A rib is wanted halfway along each side of a drone's tailplane, to keep its skins in shape and tie them to the spar.

From the leading edge, at mid-height: a 12 mm spar tube passes 45 mm aft, and a 4 mm servo lead with a 9 by 6 mm plug must be drawn through near 92 aft. A web, 4 mm thick, closes the box with its middle 152 aft. The nose is filled with glue to 6 mm deep.

The section is symmetrical, 225 mm chord, 10% thick, under 1 mm skins. Foam cores stand on both sides and fix the rib's place. The whole tail carries about 70 N of air load. Weight matters, as it sits far behind the balance point. -25 to +45 °C, kept dry inside. 120 pieces a year.

The load is small and every joint is glued, so a flat blank of birch plywood, cut by laser, does the job. It is 4 mm thick, which gives the skins and the spar enough edge to bond to.

Its outline follows the skins' inner faces less 0.18 mm for epoxy, from 6 mm behind the leading edge to just ahead of the web. That makes it about 20 mm high at the thickest point.

The spar hole is 12.2 mm, a sliding fit with room for glue. Behind it a slot, 60 by 9 mm, is centred 92 mm aft. The plug passes through it lying flat, and its length takes out wood that the load doesn't need. About 3.5 mm remain above and below the spar hole, 4 mm above and below the slot near its rear end, and 11 mm between slot and spar hole.

The shape is the same above and below, so one part serves both sides of the tail.

The model, in CadQuery:

```python
"""Stabiliser rib."""

from math import sqrt
import cadquery as cq

BOND = 0.18  # epoxy line between a frame and a skin, and between two skins
PLY = 4
STATIONS = (0, 0.5, 1.25, 2.5, 5, 10, 15, 20, 30, 40, 50, 60, 70, 80, 90, 100)
SKIN = 1.0
INNER = SKIN + BOND
BEAD = 6  # a bead of epoxy backs the seam of each leading edge this deep
TAIL_CHORD = 225
TAIL_HALF = (0, 1.02, 1.58, 2.18, 2.96, 3.9, 4.46, 4.78, 5.0, 4.84, 4.41, 3.8, 3.08, 2.25, 1.33, 0.32)
TAIL_SPAR_U = 45
TAIL_SPAR_D = 12
TAIL_LEAD_U = 92
ELEVATOR_U = 162
STAB_WEB_U = ELEVATOR_U - 10
STAB_SLOT = (60, 9)
Y = cq.Vector(0, 1, 0)
Z = cq.Vector(0, 0, 1)


def foil_curve(points, first, last, inset):
    """An aerofoil's upper contour from the nose aft, in a sketch's plane; first and last are its end directions."""
    steps = [sqrt(s) for s in STATIONS[:len(points)]]
    points = [cq.Vector(*p) for p in points]
    for _ in range(2 if inset else 1):
        speed = [(points[1] - points[0]).Length / steps[1], (points[-1] - points[-2]).Length / (steps[-1] - steps[-2])]
        curve = cq.Edge.makeSpline(
            points,
            tangents=[first.normalized() * (speed[0] * 0.95), last.normalized() * (speed[1] * 1.05)],
            parameters=steps,
            scale=False,
        )
        points = [p + curve.tangentAt(s, mode="parameter").cross(Z) * inset for p, s in zip(points, steps)]
    return curve


def tail_half(inset=0.0):
    return foil_curve(
        [(TAIL_CHORD * s / 100, TAIL_CHORD * h / 100) for s, h in zip(STATIONS, TAIL_HALF)],
        Y, cq.Vector(1, -0.105), inset,
    )


def tail_section(inset=0.0, station=100):
    """The section of fins and stabiliser, inset from the skin and ending at a station."""
    top = tail_half(inset).trim(0, sqrt(station))
    under = top.mirror("XZ")
    end = top.endPoint()
    back = cq.Edge.makeLine(end, cq.Vector(end.x, -end.y, 0))
    return cq.Sketch().face(cq.Wire.assembleEdges([top, back, under]))


# The rib runs from the bead's rear face to the web
rib_end = STAB_WEB_U - PLY / 2 - BOND
span = (
    cq.Workplane("XY")
    .box(PLY, rib_end - BEAD, TAIL_CHORD, centered=(True, False, True))
    .translate((0, BEAD, 0))
)

openings = (
    cq.Workplane("YZ", origin=(-PLY, 0, 0))
    .pushPoints([(TAIL_SPAR_U, 0)])
    .circle(TAIL_SPAR_D / 2 + 0.1)
    .pushPoints([(TAIL_LEAD_U, 0)])
    .slot2D(*STAB_SLOT)
    .extrude(2 * PLY)
)

rib = (
    cq.Workplane("YZ")
    .placeSketch(tail_section(INNER, 70))
    .extrude(PLY / 2, both=True)
    .intersect(span)
    .cut(openings)
)

result = rib
```
